This shaft carries the gears of the second stage in a small tractor-type gearbox, and a parking brake on its outer end. Positions are measured from the gearbox's middle plane, right positive.
- Ball bearings of 15 x 35 x 11 mm at 68 to 79 mm on each side.
- Gears and spacers fill -65 to 65 mm. The gears have hexagon bores 17.1 mm across flats. Washers 3 mm thick fill the gaps to the bearings.
- An oil seal for a 15 mm shaft runs at 79 to 86 mm, on the right only.
- The brake drum has a 15 mm bore from 93 to 111 mm and a 5 mm cross pin at 98 mm.
- 76 N m passes from a gear at the left to an 18-tooth, module 2 pinion at 50 to 65 mm. The brake adds up to 20 N m when the drive is free.
- It runs in oil. 300 a year.

The gears already have hexagon bores, so I start from C45 hexagon bar, 17 mm across flats, and turn only the ends. No keyways or splines are needed.

The hexagon stays from -65 to 65 mm, and its shoulders locate the washers. Both ends are turned to 15 mm. The left one stops flush with its bearing at -79 mm. The right one runs on through bearing and seal to 110 mm, inside the drum, with a 5 mm cross hole at 98 mm. The whole shaft is 189 mm long.

The hardest place is under the pinion. Its teeth push with 76/0.018 = 4.2 kN, 16 mm from the bearing's middle. Bending gives about 110 MPa and torsion 80, together about 180 MPa, which C45 bears. At the brake's cross hole, 20 N m makes about 42 MPa.

The part in OpenSCAD (millimetres):

```openscad
// Second shaft.

$fn = 96;

EDGE = 0.5;  // lead-in chamfer of turned pieces
BOX_IN = 68;
STACK_X = 65;
BRAKE_PIN_X = 98;

eps = 0.01;


module hexagon(flats) {
    circle(d = flats / cos(30), $fn = 6);
}


// A round bar along z, with both ends chamfered.
module turned(d, length, edge = EDGE) {
    rotate_extrude()
        polygon([
            [0, 0],
            [d / 2 - edge, 0],
            [d / 2, edge],
            [d / 2, length - edge],
            [d / 2 - edge, length],
            [0, length]
        ]);
}


// Its right end carries the brake's drum. z runs to the right from the left end,
// which lies 79 mm left of the gearbox's middle plane.
module second_shaft() {
    end = BOX_IN + 11;
    flats = 17;
    journal_d = 15;
    pin_d = 5;

    difference() {
        union() {
            turned(journal_d, end + BRAKE_PIN_X + 12);
            translate([0, 0, end - STACK_X])
                linear_extrude(2 * STACK_X)
                    hexagon(flats);
        }
        translate([0, 0, end + BRAKE_PIN_X])
            rotate([0, 90, 0])
                cylinder(d = pin_d, h = journal_d + 2 * eps, center = true);
    }
}


second_shaft();
```
